This part pumps NLGI 2 grease at up to 352 bar. A cam ring pushes it into a barrel and a spring returns it, 21 times a minute. It has no seal, so its fit must hold the pressure.

Measure from the barrel's end that faces the cam.

- Barrel: honed 6 mm bore, 4 mm inlet hole centred 19 mm in. The check ball begins 28.3 mm in.
- Cam ring: hardened, 40 mm across, 12 mm wide. It moves 9 mm and comes within 12 mm of the barrel. Spacers can set the barrel 1.5 or 3 mm farther away. The ring touches up to 3 mm off the bore's axis at full pressure, and up to 7.5 mm on the return.
- Spring: 15 mm outside, 11.8 mm inside, up to 69 N. Spring and piston must come out together with the barrel.

Temperature is -20 to 60 °C. We make 2,000 pumps a year, each with one.

Only the fit seals, so the stem is ground to 5.99 mm for a 6 mm bore. It must not wear, nor may the face under the cam ring. I turn the piston from 100Cr6, harden it to 60 HRC and grind both.

It is 39.5 mm long. At the closest setting its tip ends 27.5 mm inside the barrel, 0.8 mm short of the ball. Little grease is left behind, and 1 mm more would strike the ball.

The head is 17 mm across. Its 8.5 mm radius still catches the ring 7.5 mm off the axis, and it covers the spring.

Behind the head is a seat of 12.1 mm. The spring's 11.8 mm end coil grips it, so the parts come out together.

A groove of 5.4 mm gives the grinding wheel a run-out and stays outside the bore. There 995 N, 3 mm off the axis, gives 43 MPa of pressure and 193 MPa of bending, which hardened steel bears easily.

CAD program (OpenSCAD, mm):

```openscad
// Piston. z = 0 is the face under the cam ring, not the barrel's end; the stem points up, into the barrel.

$fn = 96;

PISTON_D = 6;
PISTON_L = 39.5;
HEAD_D = 17;
HEAD_H = 4;
COIL_SEAT_D = 12.1;  // the return spring's end coils grip a seat on piston and barrel, so the element comes out whole
COIL_SEAT_L = 3;
COIL_LEAD = 1;
FIT = 0.01;  // the piston seals by this play; it is sorted and matched to its bore
NOSE_D = 11;

PISTON_RELIEF = [HEAD_H + COIL_SEAT_L, 1.6, PISTON_D - 0.6];  // start, width, root diameter
COIL_SEAT = [[NOSE_D, COIL_SEAT_L], [COIL_SEAT_D, COIL_SEAT_L - COIL_LEAD], [COIL_SEAT_D, 0]];  // diameter, height above the shoulder

module piston() {
    rod_r = (PISTON_D - FIT) / 2;
    relief_r = PISTON_RELIEF[2] / 2;
    relief_top = PISTON_RELIEF[0] + PISTON_RELIEF[1];

    rotate_extrude()
        polygon(concat(
            [
                [0, PISTON_L],
                [rod_r, PISTON_L],
                [rod_r, relief_top],
                [relief_r, relief_top],
                [relief_r, PISTON_RELIEF[0]]
            ],
            [for (p = COIL_SEAT) [p[0] / 2, HEAD_H + p[1]]],
            [
                [HEAD_D / 2, HEAD_H],
                [HEAD_D / 2, 0],
                [0, 0]
            ]
        ));
}

piston();
```
